- Front and top member of a sliding cab door's frame. Two doors a vehicle, 200 a year.
- Datum: the door's front lower corner; sizes run to the rear and up.
- Outline to follow: 1,125 long, 1,130 high. The front edge is upright to 650, leans back 36 degrees through a radius of 520, and meets the level top in a radius of 130.
- Welded to it: the outer skin, rails centred at 10 and 550 high, a post at the rear, and two hooks on the upright's rear face, centred at 70 and 480 high, which hold the shut door against a push from inside.
- Hanger: two M6 screws at 382 and 418, 10 below the top, in sleeves 10 across.
- The window's rubber reaches 1,097 high, and comes within 26 of the outline along the leaning front.
- The door weighs 25 kg, about 160 behind the hanger.

The door's weight asks little: 250 N x 0.16 m = 40 N m at the hanger. Room decides the section, since the window's rubber leaves 33 mm under the top edge and only 26 behind the leaning front. Square tube of 20 x 1.5 in S235 fits with 13 to spare at the top and 6 at the front. At the hanger's holes it sees about 65 MPa.

One length is bent twice, 36 and 54 degrees, so the front and top need no welded corner. The tighter bend has a middle radius of 120, six times the tube's width, which keeps the thin wall from folding. The flat outer face lies against the skin for stitch welds.

Two holes of 10.2 go right through for the sleeves. Without them the hanger's screws would crush the tube.

The part in CadQuery (millimetres):

```python
"""Door hoop. y runs to the rear and z up from the vehicle's origin; the door's front lower corner lies at y -760, z 650, and the tube's middle at x 0."""

from math import cos, radians, sin, tan
import cadquery as cq

DOOR_TUBE = 20
DOOR_FRONT = -760
DOOR_REAR = 365
DOOR_LOW = 650
DOOR_TOP = 1780
DOOR_BOW = (1300, 520, 36, 130)  # where the front edge starts to bow, its radius and angle, the top corner's radius
TOP_TROLLEY_Y = -360
TOP_TROLLEY_SCREWS = (-18, 18)


def on_arc(center, radius, angle):
    """The point y, z on an arc that starts at the front of its center and climbs to the rear."""
    a = radians(angle)
    return (center[0] - radius * cos(a), center[1] + radius * sin(a))


def band(near, far):
    """The hoop's outline between two depths inside its outer edge: up, back through a long bow, round a corner and level to the rear."""
    start, radius, angle, corner = DOOR_BOW
    knee = start + radius * tan(radians(angle / 2))
    corner_y = DOOR_FRONT + (DOOR_TOP - knee) * tan(radians(angle))
    bow_center = (DOOR_FRONT + radius, start)
    corner_center = (corner_y + corner * tan(radians((90 - angle) / 2)), DOOR_TOP - corner)
    middle = (angle + 90) / 2
    return (
        cq.Workplane("YZ")
        .moveTo(DOOR_FRONT + near, DOOR_LOW)
        .lineTo(DOOR_FRONT + near, start)
        .threePointArc(on_arc(bow_center, radius - near, angle / 2), on_arc(bow_center, radius - near, angle))
        .lineTo(*on_arc(corner_center, corner - near, angle))
        .threePointArc(on_arc(corner_center, corner - near, middle), on_arc(corner_center, corner - near, 90))
        .lineTo(DOOR_REAR, DOOR_TOP - near)
        .lineTo(DOOR_REAR, DOOR_TOP - far)
        .lineTo(*on_arc(corner_center, corner - far, 90))
        .threePointArc(on_arc(corner_center, corner - far, middle), on_arc(corner_center, corner - far, angle))
        .lineTo(*on_arc(bow_center, radius - far, angle))
        .threePointArc(on_arc(bow_center, radius - far, angle / 2), (DOOR_FRONT + far, start))
        .lineTo(DOOR_FRONT + far, DOOR_LOW)
        .close()
    )


DOOR_WALL = 1.5
TOP_TROLLEY_HOLES = [(TOP_TROLLEY_Y + y, DOOR_TOP - DOOR_TUBE / 2) for y in TOP_TROLLEY_SCREWS]
SLEEVE_D = 10


def make_door_hoop():
    tube = band(0, DOOR_TUBE).extrude(DOOR_TUBE / 2, both=True)
    bore = band(DOOR_WALL, DOOR_TUBE - DOOR_WALL).extrude(DOOR_TUBE / 2 - DOOR_WALL, both=True)
    holes = (
        cq.Workplane("YZ")
        .pushPoints(TOP_TROLLEY_HOLES)
        .circle((SLEEVE_D + 0.2) / 2)
        .extrude(DOOR_TUBE, both=True)
    )
    return tube.cut(bore).cut(holes)


result = make_door_hoop()
```
